We need the first gear of a small servo's drive, sitting on the motor shaft. Take the motor's front face as z 0.

The shaft is 1 mm h5 and ends at z 2.25. A nose 3.5 across stands 0.5 high round it. The motor is fitted from below with the pinion already on, through a 3.52 mm hole.

The pinion drives a brass wheel of 21 teeth: module 0.3, 20° pressure angle, profile shift -0.55, 6.55 over the tips, from z 1.15 to 1.75, on an axis 4.2 mm away. Another wheel passes over the shaft at z 2.85. Backlash should be about 0.05.

It runs at up to 16,200 rpm in grease, both ways, and carries 5 mN m at stall. Yearly need: 3,000.

Centres of 4.2 at module 0.3 give 28 teeth in all, so this gear has 7. That few would be badly undercut. A profile shift of +0.55 nearly cures it and matches the wheel's -0.55. At full height the flanks would meet before the 3.03 tip circle, so I stop the teeth at 2.9, which leaves a land of about 0.09. That also passes the 3.52 hole.

The tooth force is only 5 mN m / 1.05 mm = 4.8 N. Brass carries it without heat treatment, and turns, reams and hobs cleanly.

The bore is 0.985, so it stays tight on the thinnest h5 shaft. About 0.35 mm of metal remains under the teeth. I make the pinion 1.6 long, although the wheel is only 0.6, for grip: at friction 0.1, holding 5 mN m then takes only about 20 MPa of pressure. The extra length also forgives small errors in height.

CAD program (CadQuery, mm):

```python
"""Motor pinion. Its z 0 is its lower end, 0.65 above the motor's front face."""

import math
import cadquery as cq

MODULE, PRESSURE_ANGLE, ROOT_FILLET = 0.3, 20, 0.1
TEETH, TIP_D, SHIFT, BACKLASH = 7, 2.9, 0.55, 0.05
THINNING = BACKLASH / 2
PINION_PRESS = 0.015
MOTOR_SHAFT_D = 1.0
MOTOR_PINION_L = 1.6


def polar(r, angle):
    return cq.Vector(r * math.cos(math.radians(angle)), r * math.sin(math.radians(angle)), 0)


def half_tooth(r):
    """Half the angle of an involute tooth at radius r; the flank is radial inside the base circle."""
    alpha = math.radians(PRESSURE_ANGLE)
    pitch_r = MODULE * TEETH / 2
    thickness = MODULE * (math.pi / 2 + 2 * SHIFT * math.tan(alpha)) - THINNING
    at_r = math.acos(min(pitch_r * math.cos(alpha) / r, 1))
    return math.degrees(thickness / (2 * pitch_r) + math.tan(alpha) - alpha - math.tan(at_r) + at_r)


def teeth():
    """Section of a spur gear, with a tooth on +X."""
    root, tip, pitch = MODULE * (TEETH - 2.5 + 2 * SHIFT) / 2, TIP_D / 2, 360 / TEETH
    base = MODULE * TEETH / 2 * math.cos(math.radians(PRESSURE_ANGLE))
    radii = (base, (base + tip) / 2, tip)
    foot = half_tooth(base)
    toe = foot + math.degrees(ROOT_FILLET / root)
    tooth = []
    for side in (-1, 1):
        flank = [polar(r, side * half_tooth(r)) for r in radii]
        heel = polar(root + ROOT_FILLET, side * foot)
        tooth += [
            cq.Edge.makeThreePointArc(*flank),
            cq.Edge.makeLine(heel, flank[0]),
            cq.Edge.makeTangentArc(heel, polar(-1, side * foot), polar(root, side * toe)),
        ]
    tooth += [
        cq.Edge.makeThreePointArc(*[polar(tip, side * half_tooth(tip)) for side in (-1, 0, 1)]),
        cq.Edge.makeThreePointArc(polar(root, toe), polar(root, pitch / 2), polar(root, pitch - toe)),
    ]
    start, end = cq.Vector(0, 0, 0), cq.Vector(0, 0, 1)
    edges = [edge.rotate(start, end, k * pitch) for k in range(TEETH) for edge in tooth]
    return cq.Wire.combine(edges, 1e-6)[0]


pinion = (
    cq.Workplane("XY")
    .add(teeth())
    .toPending()
    .extrude(MOTOR_PINION_L)
    .faces(">Z")
    .workplane(origin=(0, 0, MOTOR_PINION_L))
    .hole(MOTOR_SHAFT_D - PINION_PRESS)
)

result = pinion
```
